The body of a 5 kW servo motor joins two end brackets, holds the stator core against 47.7 N m up to 110 °C and carries away its heat; it is washed down, and 5,000 are made yearly. From its front end, the core (118.18 mm across) lies from 14 to 174 mm, clocked by a 4 mm dowel on top at 163 mm, and the brackets' registers, 118.04 mm in front and 117.97 mm at 201 mm, enter 5.5 mm with M5 screws on a 137 mm circle, 15° anticlockwise from the diagonals, seen from the front. M8 bolts on a 145 mm circle on the diagonals must be reached from behind within a 130 mm square, and on top, 65 mm above the axis, a 43 × 44 mm connector housing that faces right, seen from the front, and 35° rearward takes three leads from behind the core and an earth wire, its plug face centred 24.5 mm right at 185 mm, with M4 screws 32.6 mm right at 157.7 mm and 21.3 mm left at 185.9 mm.

One section serves the whole length, so I extrude it in 6063-T6, saw it and bore it. The square has scooped corners of 8.5 mm radius for the M8 heads and washers. That leaves 5 mm of wall at the corners and 6 mm at the flats.

The bore is 118 mm, 0.18 mm under the core. Of that, 0.06 mm remains at 110 °C, where aluminium has outgrown steel by 0.12 mm. Cold, at nominal sizes, the hoop stress would be 0.18 / 118 × 70,000 = 107 MPa in an even wall round a rigid core. This wall swells to 18 mm between flats and corners and stretches like an even one of 8.6 mm, so its 5 mm corners would take 107 × 8.6 / 5 = 184 MPa, more than the 170 MPa that 6063-T6 is sure to bear. But the core's 8 mm steel yoke gives too, and takes up 70 × 8.6 / (70 × 8.6 + 200 × 8) = 27% of the fit, which leaves about 134 MPa. The core's sheets may be 0.055 mm over size, though, which makes it 134 × 0.235 / 0.18 = 175 MPa, and the corners then yield a little. Even 0.2% along 10 mm at each of the four costs only 0.002 × 40 / π = 0.03 mm of the fit, and such a core has 0.235 − 0.12 = 0.115 mm left at 110 °C. A 117 mm land behind the core stops it at the right depth. Once in, the core widens the bore's front mouth by about 0.07 mm, so the 118.04 mm register enters there with 0.03 mm of play.

The housing's gasket lies in a recess 1.2 mm deep. Its M4 threads lie off the centre line, where the wall is thick enough to keep them blind. The 16 mm hole for the leads begins just behind the core, and an earth thread sits in the recess's floor.

The model, in CadQuery:

```python
"""Frame: z runs from its front end to the rear, y is up, and x points left, seen from the front.

Names that end in _AT, and the second figure of HOOD_PLACE, count from the motor's mounting face, 22 mm ahead of that end.
The first figure of HOOD_PLACE counts to the right, seen from the front.
"""

from math import cos, radians, sin, tan
import cadquery as cq

FLANGE = 130
FLANGE_T = 12
MOUNT_PCD = 145
TIE_PCD = 137
TIE_ANGLE = 30
EDGE_BREAK = 0.3
PITCH = {2.5: 0.45, 3: 0.5, 4: 0.7, 5: 0.8}
MOULD_DRAFT = 1
FRAME_AT, FRAME_END_AT, BORE_D = 22, 223, 118
SCOOP_R, SCOOP_EDGE_R, TIE_THREAD = 8.5, 2, 12
LAND_D, LAND_W, LAND_RAMP, FRAME_LEAD_IN = 117, 3, 0.9, 0.8
STACK_AT = 36
STACK_L = 160
STACK_PIN_AT = 185
STACK_PIN_D = 4
HOOD_PLACE, HOOD_ANGLE, HOOD_H, HOOD_L, HOOD_W, HOOD_LEAN, HOOD_EDGE_R = (24.5, 207), 35, 47, 26, 42, 20, 4
HOOD_EARS, LEAD_HOLE, LEAD_HOLE_D, EARTH_PLACE = ((-37, 27), (-9, -27)), (-18, 9.5), 16, (-14.5, -13)
EAR_THREAD = 6.6
EARTH_THREAD = 5.8
GASKET_SEAT = 1.2
GASKET_PLAY = 0.2
GASKET_FRONT_R = 8
STACK_END_AT = STACK_AT + STACK_L
FRAME_L = FRAME_END_AT - FRAME_AT
HOOD_FOOT_L = HOOD_L + HOOD_H * tan(radians(HOOD_LEAN))
HOOD_FOOT_W = HOOD_W + 2 * HOOD_H * tan(radians(MOULD_DRAFT))


def turned(x, y, angle):
    a = radians(angle)
    return x * cos(a) - y * sin(a), x * sin(a) + y * cos(a)


def circle_of(pcd, angles):
    return [turned(pcd / 2, 0, a) for a in angles]


def lean(height, angle):
    return height * tan(radians(angle))


MOUNT_HOLES = circle_of(MOUNT_PCD, range(45, 360, 90))
TIE_HOLES = circle_of(TIE_PCD, range(TIE_ANGLE, 360, 90))


def half_section(points):
    """A round feature, through (radius, z)."""
    return cq.Workplane("XZ").polyline(points).close().revolve(360, (0, 0, 0), (0, 1, 0))


def drill_depth(m, thread):
    return thread + 1.6 * PITCH[m]


def tapped(m, thread):
    """A tapped blind hole from z = 0 downward, with the point of a 140 degree drill."""
    r, depth = round(m - PITCH[m], 2) / 2, drill_depth(m, thread)
    return half_section([(0, 0), (m / 2, 0), (m / 2, -thread), (r, -thread), (r, -depth), (0, -depth - lean(r, 20))]).val()


def frame_block():
    """The frame's section: a square whose corners are scooped out for the M8 bolts."""
    side, scoop = FLANGE / 2, MOUNT_HOLES[0][0] - SCOOP_R
    reach = scoop + 0.1
    return (
        cq.Workplane("XY")
        .rect(FLANGE, FLANGE)
        .extrude(FRAME_L)
        .copyWorkplane(cq.Workplane("XY"))
        .rarray(FLANGE, FLANGE, 2, 2)
        .rect(2 * (side - scoop), 2 * (side - scoop))
        .cutThruAll()
        .edges("|Z")
        .edges("<X or >X or <Y or >Y")
        .fillet(SCOOP_EDGE_R)
        .edges("|Z")
        .edges(cq.selectors.BoxSelector((-reach, -reach, 0), (reach, reach, FRAME_L)))
        .fillet(SCOOP_R)
    )


LAND_Z = STACK_END_AT - FRAME_AT
STACK_PIN_SEAT_D = STACK_PIN_D - 0.02
STACK_PIN_HOLE = (0, FLANGE / 2, STACK_PIN_AT - FRAME_AT)


def frame_bore_points():
    bore, land, c = BORE_D / 2, LAND_D / 2, FRAME_LEAD_IN
    return [(bore + lean(c, 30), 0), (bore, c), (bore, LAND_Z), (land, LAND_Z + LAND_RAMP), (land, LAND_Z + LAND_RAMP + LAND_W),
            (bore, LAND_Z + 2 * LAND_RAMP + LAND_W), (bore, FRAME_L - c), (bore + lean(c, 30), FRAME_L)]


def gasket_recess(play):
    """The recess in the frame for the connector base's gasket, from z = 0 downward."""
    return (
        cq.Workplane("XY")
        .center(-HOOD_FOOT_L / 2, 0)
        .rect(HOOD_FOOT_L + 2 * play, HOOD_FOOT_W + 2 * play)
        .extrude(-GASKET_SEAT)
        .edges("|Z and >X")
        .fillet(GASKET_FRONT_R + play)
        .edges("|Z and <X")
        .fillet(HOOD_EDGE_R + play)
        .val()
    )


roof = cq.Plane(
    origin=(-HOOD_PLACE[0], FLANGE / 2, HOOD_PLACE[1] - FRAME_AT),
    xDir=(-cos(radians(HOOD_ANGLE)), 0, sin(radians(HOOD_ANGLE))),
    normal=(0, 1, 0),
)
seat = cq.Workplane(roof).workplane(offset=-GASKET_SEAT)
tie_hole = tapped(5, TIE_THREAD)
front_tie_hole = tie_hole.mirror("XY")
earth_hole = tapped(4, EARTH_THREAD)
ear_hole = tapped(4, EAR_THREAD)

frame = frame_block().cut(half_section([(0, 0), *frame_bore_points(), (0, FRAME_L)]))
frame = (
    frame.copyWorkplane(cq.Workplane("XY"))
    .pushPoints(TIE_HOLES)
    .cutEach(lambda loc: front_tie_hole.moved(loc), True)
    .copyWorkplane(cq.Workplane("XY", origin=(0, 0, FRAME_L)))
    .pushPoints(TIE_HOLES)
    .cutEach(lambda loc: tie_hole.moved(loc), True)
)
frame = frame.cut(cq.Workplane(obj=gasket_recess(GASKET_PLAY).moved(roof.location)))
frame = (
    frame.copyWorkplane(seat)
    .pushPoints([LEAD_HOLE])
    .cskHole(LEAD_HOLE_D, LEAD_HOLE_D + 2 * EDGE_BREAK, 90, depth=FLANGE_T)
    .copyWorkplane(seat)
    .pushPoints([EARTH_PLACE])
    .cutEach(lambda loc: earth_hole.moved(loc), True)
    .copyWorkplane(cq.Workplane(roof))
    .pushPoints(HOOD_EARS)
    .cutEach(lambda loc: ear_hole.moved(loc), True)
    .copyWorkplane(cq.Workplane("ZX", origin=STACK_PIN_HOLE))
    .hole(STACK_PIN_SEAT_D, FLANGE_T)
)

result = frame
```
